A quarter-turn lock in a cabinet door needs a tongue that swings from pointing down to pointing sideways (clockwise, seen from inside the cabinet), passes behind the cabinet's front frame and pulls the door 2 mm onto its foam seal. Seen from the lock's axis and the end face of its boss, an 8 mm square spindle with 0.6 mm corner radii stands 2.8 mm out and takes an M5 screw with a 10 mm washer; the frame's rear face lies 10 mm further into the cabinet, the opening's edge is 36 mm away, the frame is flat from 38.4 mm on, and the side wall stands at 53.8 mm. Below the axis, parts of the lock stand past the boss's end: the 8 mm pan head of its clamp screw by 0.1 mm, centred at 19 mm, and its 17 mm key barrel by 4 mm, centred at 37 mm. The seal pushes the whole door out with about 150 N, of which the lock side takes some 80 N; 3,000 a year, for indoor use.

The tongue must step 10 mm inward within the opening and then slide behind the frame. It is laser cut from 3 mm sheet and bent twice, between 12 and 29 mm from the axis, so the step is over before the opening's edge at 36 mm. Its flat end then passes 0.1 mm behind the frame.

The step clears the key barrel by over 4 mm and the clamp screw's head by over 0.5 mm. The head is why the first bend lies so near the axis: with it at 14 mm, the tongue's edge would pass the head with only 0.03 mm, and a clamp bent 0.1 mm too high would make it rub.

The weakest section is at the 8.1 mm square hole, where 9.9 mm of the 18 mm width is left: 80 N x 38 mm / (9.9 x 3² / 6 mm³) = about 205 MPa with the door locked. Halfway through the turn the tip already carries the whole load, at 52 mm, which makes about 280 MPa. S355 bears that; soft deep-drawing sheet would yield.

At 52 mm long, with 2 mm corner radii, its corners swing at 52.5 mm and clear the side wall by 1.3 mm. A 20 degree bevel is ground under the leading corner, 2 mm deep, so it catches the frame while the door still stands 2 mm out, and draws it in.

The 3 mm thickness also exceeds the spindle's 2.8 mm, so the washer clamps the cam and not the square. Zinc plating protects it.

The model, in FreeCAD:

```python
"""Lock cam."""

import math

import FreeCAD as App
import Part
from FreeCAD import Vector

SHEET = 1.2
DOOR_D = 21
DOOR_GAP = 2.3
DOOR_T = 1.5  # thickness of the door's sheet
LOCK_BOSS = 13
LOCK_SQUARE = 8
CAM_T, CAM_W, CAM_L, CAM_CRANK, CAM_SLOT = 3, 18, 52, (12, 29), (3, 13)  # the step begins early enough to clear the clamp screw's head
CAM_RISE = DOOR_D - DOOR_T + DOOR_GAP + SHEET + 0.1 - LOCK_BOSS  # its tip passes just behind the front frame
CAM_LEAD, CAM_RAMP = 2.2, 20  # the bevel under its leading corner draws the door onto the gasket


def bent(path, t, r, width):
    """A sheet, t thick, whose middle follows the path in the YZ plane, with bends of inside radius r."""
    points = [Vector(0, y, z) for y, z in path]
    ways = [(b - a).normalize() for a, b in zip(points, points[1:])]
    turns = list(zip(ways[:1] + ways, ways + ways[-1:]))
    mitres = [Vector(0, -a.z - b.z, a.y + b.y) * (t / 2 / (1 + a.dot(b))) for a, b in turns]
    corners = [p - m for p, m in zip(points, mitres)] + [p + m for p, m in zip(points, mitres)][::-1]
    section = Part.Face(Part.makePolygon(corners + corners[:1]))
    sheet = section.translated(Vector(-width / 2, 0, 0)).extrude(Vector(width, 0, 0))
    for p, m, (a, b) in list(zip(points, mitres, turns))[1:-1]:
        inward = m if a.cross(b).x > 0 else m * -1
        for corner, radius in ((p + inward, r), (p - inward, r + t)):
            edges = [e for e in sheet.Edges if e.CenterOfMass.distanceToPoint(corner) < 0.001]
            sheet = sheet.makeFillet(radius, edges)
    return sheet


CAM_BEVEL = App.Placement(Vector(-CAM_W / 2, -CAM_L, CAM_RISE + CAM_LEAD), App.Rotation(Vector(0, 0, 1), CAM_RAMP))
CAM_BEVEL_ENDS = (-CAM_W / 4, CAM_W + 1)


def cam_outline():
    """The outline of the cam from above, with its slot open at the tip."""
    w, s, r = CAM_W / 2, CAM_SLOT[0] / 2, 2
    slot_end = -CAM_L + CAM_SLOT[1]
    k = r * (1 - math.sqrt(0.5))
    return Part.Face(Part.Wire([
        Part.Arc(Vector(w, 0, 0), Vector(0, w, 0), Vector(-w, 0, 0)).toShape(),
        Part.makeLine(Vector(-w, 0, 0), Vector(-w, -CAM_L + r, 0)),
        Part.Arc(Vector(-w, -CAM_L + r, 0), Vector(-w + k, -CAM_L + k, 0), Vector(-w + r, -CAM_L, 0)).toShape(),
        Part.makeLine(Vector(-w + r, -CAM_L, 0), Vector(-s, -CAM_L, 0)),
        Part.makeLine(Vector(-s, -CAM_L, 0), Vector(-s, slot_end - s, 0)),
        Part.Arc(Vector(-s, slot_end - s, 0), Vector(0, slot_end, 0), Vector(s, slot_end - s, 0)).toShape(),
        Part.makeLine(Vector(s, slot_end - s, 0), Vector(s, -CAM_L, 0)),
        Part.makeLine(Vector(s, -CAM_L, 0), Vector(w - r, -CAM_L, 0)),
        Part.Arc(Vector(w - r, -CAM_L, 0), Vector(w - k, -CAM_L + k, 0), Vector(w, -CAM_L + r, 0)).toShape(),
        Part.makeLine(Vector(w, -CAM_L + r, 0), Vector(w, 0, 0)),
    ]))


def cam_blank():
    mid = CAM_T / 2
    # the sheet starts larger than the outline on all sides
    path = [(CAM_W, mid), (-CAM_CRANK[0], mid), (-CAM_CRANK[1], mid + CAM_RISE), (-CAM_L - CAM_W, mid + CAM_RISE)]
    sheet = bent(path, CAM_T, CAM_T, 2 * CAM_W)
    height = CAM_RISE + CAM_T + 2
    outline = cam_outline().translated(Vector(0, 0, -1)).extrude(Vector(0, 0, height))
    side = LOCK_SQUARE + 0.1
    square = Part.makeBox(side, side, height, Vector(-side / 2, -side / 2, -1))
    square = square.makeFillet(0.5, [e for e in square.Edges if e.BoundBox.ZLength > height / 2])
    return sheet.common(outline).cut(square)


bevel = Part.makeBox(
    CAM_W / 2 + 1, CAM_BEVEL_ENDS[1] - CAM_BEVEL_ENDS[0], CAM_T, Vector(-1, CAM_BEVEL_ENDS[0], -CAM_T)
)
ramp = App.Placement(Vector(0, 0, 0), App.Rotation(Vector(0, 1, 0), CAM_RAMP))
bevel = bevel.transformed((CAM_BEVEL * ramp).toMatrix())

result = cam_blank().cut(bevel).removeSplitter()
Part.show(result)
```
